Each front leg of a vertical-landing drone ends in a bare metal strip, and this part turns that end into a foot. The strip is 8 mm thick, tapers to 32 mm wide at its tip, and comes down at 70° to the ground, leaning outward; the middle of its end face is 6.3 mm above the plane where a rubber pad, 18 mm across and 3 mm thick, is to be stuck, and 0.9 mm inboard of the pad's centre. A hard landing puts 653 N upward and 326 N aft on the foot, on grass, gravel or wet concrete at -20 to 55 °C, and the yearly number is 200.

A slanted pocket in a tapering block suits sintering, and PA12 is tough enough for gravel, so I print it and leave it dyed.

The pocket leans at the strip's 70° and leaves 0.1 mm for glue on the strip's faces. The landing force does not rely on that glue: the strip's end stands on the pocket's floor, where 653 N over 8 x 32 mm makes 2.6 MPa. At least 4.8 mm of nylon lie between the strip's lowest corner and the pad.

The sole is 20 x 52 mm, with its long side in the direction of flight, as the strip's width lies. From there the block draws in over 16 mm of height to 13 x 38 mm, shifted 4.6 mm inboard to follow the leg. About 2 mm of wall remain round the strip at the top.

The model, in CadQuery:

```python
"""Shoe."""

import cadquery as cq

CHORD_Z = 322                 # chord plane over the ground
BOND = 0.1
LEG_Y, LEG_ROOT, LEG_T, LEG_WIDTHS = -313, (104, -25), 8, (54, 32)
LEG_ANGLES, LEG_R, LEG_STRAIGHTS = (30, 70), 300, (137, 66)
LEG_BLOCK = (48, 56, 18)
PAD = (18, 3)


LEG_AT = cq.Location((LEG_ROOT[0], LEG_Y, LEG_ROOT[1]), (0, 1, 0), LEG_ANGLES[0])
LEG_TURN = LEG_ANGLES[1] - LEG_ANGLES[0]
LEG_END = cq.Location((LEG_STRAIGHTS[0], 0, -LEG_R), (0, 1, 0), LEG_TURN) * cq.Location((LEG_STRAIGHTS[1], 0, LEG_R))
LEG_END_X = LEG_END.toTuple()[0][0]
FOOT_AT = cq.Location((round((LEG_AT * LEG_END).toTuple()[0][0]) + 1, LEG_Y, PAD[1] - CHORD_Z))


def leg_half_width(x):
    return (LEG_WIDTHS[0] + (LEG_WIDTHS[1] - LEG_WIDTHS[0]) * max(x - LEG_BLOCK[0], 0) / (LEG_END_X - LEG_BLOCK[0])) / 2


bottom = cq.Sketch().rect(PAD[0] + 2, 52).vertices().fillet(8)
top = cq.Sketch().rect(LEG_T + 5, 38).vertices().fillet(3)
shoe = cq.Workplane("XY").placeSketch(bottom, top.moved(cq.Location((-4.6, 0, 16)))).loft()

leg = (
    cq.Workplane("XY")
    .box(40, 2 * leg_half_width(LEG_END_X - 12) + BOND, LEG_T + 2 * BOND, centered=(False, True, True))
    .translate((BOND - 40, 0, 0))
)
shoe = shoe.cut(cq.Workplane(obj=leg.val().moved(FOOT_AT.inverse * LEG_AT * LEG_END)))

result = shoe
```
